The bench of the cabinet carries a cast press frame and closes the cabinet from above. Datum is the middle of the cabinet, x to the right and y to the rear.

It lies on a welded ring of 40 mm tube, 600 × 520 mm outside, with 4 mm corner radii. The frame has four lugs at x ±153, y −163 and +203. M12 bolts pass down through them into threaded bearers just under the bench. Press, tool and fixture weigh 275 kg, or 2,700 N.

Ten cables up to 9 mm thick rise into the frame's hollow column. They are tied side by side at 16 mm pitch, from x −72 to +72, at about y 168. The column is open from y 85 to 205 and x ±112.

A scrap drawer slides on the bench between y −93 and −37, and slugs may drop there when it is out. Operators touch the edges. Build rate: 50 a year.

A flat S235 plate, 600 × 520 × 8 mm, is laser cut and welded to the tube ring. It covers the ring exactly, with the same 4 mm corners.

The four lugs lie directly above the bearers. There the plate is squeezed between lug and bearer and hardly bends. The four holes are 13.5 mm for M12 bolts, which leaves 0.75 mm all round for bearers that move a little in welding.

The cable opening is 170 × 60 mm, centred at y 150, so it lies wholly under the hollow column. The outermost cables keep about 7 mm from its edge, and its 15 mm corner radii leave no sharp corner to chafe them.

Under the scrap drawer the plate stays closed. The drawer has a smooth surface to slide on, and a stray slug stops on the bench instead of falling among the electrics.

The outline and the cable opening are brushed to a 0.3 mm break before powder coating, for hands and cable jackets.

CAD program (CadQuery, mm):

```python
"""Top plate."""

import cadquery as cq

CLEAR = {3: 3.4, 4: 4.5, 5: 5.5, 6: 6.6, 8: 9, 10: 11, 12: 13.5}
BRUSHED = 0.3  # laser-cut edges that a hand meets are broken by this much
CAB_W, CAB_D = 600, 520
TUBE_R = 4
TOP_T = 8
RISER_W, RISER_D, RISER_R, RISER_Y = 170, 60, 15, 150  # cable way from the cabinet to the head
FRONT_Y = -185
BACK_Y = 225
LUG_X = 153
LUG_L = 44

LUGS = [(x, y) for x in (-LUG_X, LUG_X) for y in (FRONT_Y + LUG_L / 2, BACK_Y - LUG_L / 2)]

riser = (
    cq.Workplane("XY", origin=(0, RISER_Y, 0))
    .rect(RISER_W, RISER_D)
    .extrude(TOP_T)
    .edges("|Z")
    .fillet(RISER_R)
)

result = (
    cq.Workplane("XY")
    .rect(CAB_W, CAB_D)
    .extrude(TOP_T)
    .edges("|Z")
    .fillet(TUBE_R)
    .cut(riser)
    .faces("|Z")
    .edges()
    .chamfer(BRUSHED)
    .faces(">Z")
    .workplane(origin=(0, 0, TOP_T))
    .pushPoints(LUGS)
    .hole(CLEAR[12])
)
```
